In a spring-applied brake, a friction disc is squeezed against a plate that does not move. That plate is your part. Its front lies flat on a motor's rear bell, which is the datum face; angles are about the motor's axis.

The disc's lining is a ring from 55 to 63 mm in diameter, pressed on with 432 N. Its boss, up to 45.4 mm across, reaches 2.8 mm forward from the lining and turns with the shaft. It must touch neither plate nor bell.

On a 70 mm circle, three M4 screws pass through to the bell at 15, 135 and 255 degrees. At 75, 195 and 315 degrees, three M3 countersunk screws come from the front and clamp 6 mm posts to the rear. The cover leaves 80 mm of diameter.

This face holds half of the brake's 7 Nm, dry and free of grease. Quantity: 20,000 a year.

The plate is a flat ring with holes, so it is blanked from mild steel S235, then drilled and ground flat on both faces. It is blackened and left dry, because plating or oil would spoil the friction.

The thickness is 3.5 mm. That holds the disc's 2.8 mm boss with 0.7 mm left before the bell, and sinks the M3 heads below the front face so that the plate lies flat. The bell backs it, so the 432 N hardly bends it.

The bore is 48 mm: 1.3 mm clear of the boss all round, and well inside the lining's 55 mm. The outside is 78 mm, to reach past the screws and still enter the cover. The M4 holes are 4.5 mm. The countersinks are 6.9 mm wide and leave only 0.55 mm to the rim; the posts clamp behind them, so I accept that.

CAD program (CadQuery, mm):

```python
"""Fixed plate."""

import cadquery as cq

M3_CLEAR = 3.4
M4_CLEAR = 4.5
BRAKE_D = 78
BRAKE_PCD = 70
PLATE_BORE = 48
BOLT_START = 15
POST_START = 75
PLATE_T = 3.5
COUNTERSINK = 6.9


def ring(outer, inner, height):
    return cq.Workplane("XY").circle(outer / 2).circle(inner / 2).extrude(height)


plate = (
    ring(BRAKE_D, PLATE_BORE, PLATE_T)
    .faces(">Z")
    .workplane(origin=(0, 0, 0))
    .polarArray(BRAKE_PCD / 2, BOLT_START, 360, 3)
    .hole(M4_CLEAR)
)

# Seen from below, angles run the other way
plate = (
    plate.faces("<Z")
    .workplane(origin=(0, 0, 0))
    .polarArray(BRAKE_PCD / 2, -POST_START, 360, 3)
    .cskHole(M3_CLEAR, COUNTERSINK, 90)
)

result = plate
```
